The camera under a toy quadcopter hangs from this piece, which itself hangs on four soft rubber mounts. Datum: craft centre, front is -y, z = 0 at the flat belly above.

- Rubber mounts at x = ±19.5, y = -17.5 and 18.5. Each has a groove 7 mm across for a sheet lying from z = -3.5 to -2.3.
- Nothing may touch the belly in normal flight; allow 1 mm.
- Camera: 12 g, with a knuckle 17 mm wide and 7 mm across, on an M2.5 cross bolt at y = -10, z = -7.5. Its case has a flat top 3.7 mm below the bolt's axis.
- The user tilts it from level to 45° nose down, held by friction; it must stop at both ends.
- Worst knock: a half-metre drop, so the camera arrives at 3.1 m/s.

100,000 a year, in black to match the camera.

The bolt sits near the front mounts, so they carry 28.5 / 36 = 79% of a knock. That decides where the stiffness goes.

The plate is 1.2 mm thick to fit the grooves, with four eyes of 7 mm bore and 11 mm outside. Ribs 2.6 mm wide and 1.2 mm high run lengthwise above the plate's two cheeks, across at the bolt, and out toward the front eyes. They end 1.1 mm below the belly. The roots of the arms have 3 mm radii, and a window in the middle saves mass.

Two cheeks about 2 mm thick straddle the knuckle, with 2.7 mm holes for the bolt. They are thin enough for the bolt to squeeze them onto the knuckle for friction. Their lower edge has a level face and a 45° face, both 3.7 mm from the bolt's axis. The case's flat top meets one or the other at each end of the tilt.

ABS, injection moulded, forms all this in one piece, with a side pin for each hole.

The model, in build123d:

```python
"""Camera plate. Its underside is at z = 0 here, 3.5 mm below the belly; MOUNT_Z and PIVOT_Z are heights from a level 34 mm above the belly."""

import math
from build123d import *

DRAFT = 0.6
DAMPER_X, DAMPER_YS = 19.5, (-17.5, 18.5)
DAMPER_WAIST = 7
MOUNT_Z, MOUNT_T, MOUNT_EYE = -37.5, 1.2, 11
SPINE_T, SPINE_W, PLATE_BAR = 1.2, 2.6, 7  # ribs carry a knock on the camera back to the dampers
FRONT_RIB_Y, FRONT_RIB_L, PLATE_ROUND = -15, 31, 3  # a rib runs out to the front eyes, which bear most of a hard landing, and the arms' roots are rounded
PIVOT_Y, PIVOT_Z, PIVOT_DROP = -10, -41.5, 3.7
TILT = 45
KNUCKLE_L = 17
CHEEK_T = 2
PIVOT_HOLE = 2.7
DAMPERS = [(side * DAMPER_X, y) for y in DAMPER_YS for side in (-1, 1)]


def slope(degrees):
    return math.tan(math.radians(degrees))


def blade(x0, x1, y0, y1, z0, z1, draft=DRAFT):
    """A rib or a blade of the tool, to size at z0 and wider by its draft toward z1; one draft, or one each for x0, x1, y0 and y1."""
    left, right, front, rear = (abs(z1 - z0) * slope(angle) for angle in (draft if isinstance(draft, tuple) else 4 * [draft]))
    tip = [(x0, y0, z0), (x1, y0, z0), (x1, y1, z0), (x0, y1, z0)]
    root = [(x0 - left, y0 - front, z1), (x1 + right, y0 - front, z1), (x1 + right, y1 + rear, z1), (x0 - left, y1 + rear, z1)]
    sides = [(tip[k - 1], tip[k], root[k], root[k - 1]) for k in range(4)]
    return Solid(Shell([Face(Wire.make_polygon(corners)) for corners in (tip, root, *sides)]))


front, rear = DAMPER_YS
pivot, rib = PIVOT_Z - MOUNT_Z, (KNUCKLE_L + CHEEK_T) / 2
with BuildPart() as plate:
    with BuildSketch() as plan:
        with Locations((0, (front + rear) / 2)):
            RectangleRounded(2 * rib + PLATE_BAR - 2, rear - front + 4, 3)
        with Locations((0, front + 1.5), (0, rear - 1.5)):
            Rectangle(2 * DAMPER_X, PLATE_BAR)
        fillet(plan.vertices().sort_by_distance((0, (front + rear) / 2, 0))[:4], PLATE_ROUND)
        with Locations((0, (PIVOT_Y + rear) / 2)):
            RectangleRounded(2 * rib - PLATE_BAR + 2, rear - PIVOT_Y - 10, 3, mode=Mode.SUBTRACT)
        with Locations(*DAMPERS):
            Circle(MOUNT_EYE / 2)
            Circle(DAMPER_WAIST / 2, mode=Mode.SUBTRACT)
    extrude(amount=MOUNT_T)
    with BuildSketch(Plane.XY.offset(MOUNT_T)):
        with Locations(*((side * rib, (front + rear) / 2) for side in (-1, 1))):
            RectangleRounded(SPINE_W, rear - front + 1, 1)
        with Locations((0, PIVOT_Y)):
            Rectangle(2 * rib, SPINE_W)
        with Locations((0, FRONT_RIB_Y)):
            RectangleRounded(FRONT_RIB_L, SPINE_W, 1)
    extrude(amount=SPINE_T, taper=10)
    # The cheeks' two lower faces stop the camera level and fully tilted.
    with BuildSketch(Plane.YZ.offset(KNUCKLE_L / 2)) as cheek:
        knee, rise = PIVOT_Y + PIVOT_DROP * slope(TILT / 2), PIVOT_DROP + 1
        Polygon((PIVOT_Y - 5.4, 0), (PIVOT_Y - 5, pivot - PIVOT_DROP), (knee, pivot - PIVOT_DROP), (knee + rise / slope(TILT), pivot + 1), (knee + rise / slope(TILT) + 0.2, 0), align=None)
        fillet(cheek.vertices().sort_by_distance((knee, pivot - PIVOT_DROP, 0))[0], PIVOT_DROP)
        with Locations((PIVOT_Y, pivot)):
            Circle(PIVOT_HOLE / 2, mode=Mode.SUBTRACT)
    side = extrude(amount=2 * CHEEK_T, both=True, mode=Mode.PRIVATE) & blade(KNUCKLE_L / 2 + 0.05, KNUCKLE_L / 2 + CHEEK_T - 0.05, -DAMPER_X, DAMPER_X, pivot - 5, 0)
    add([side, side.mirror(Plane.YZ)])

result = plate.part
```
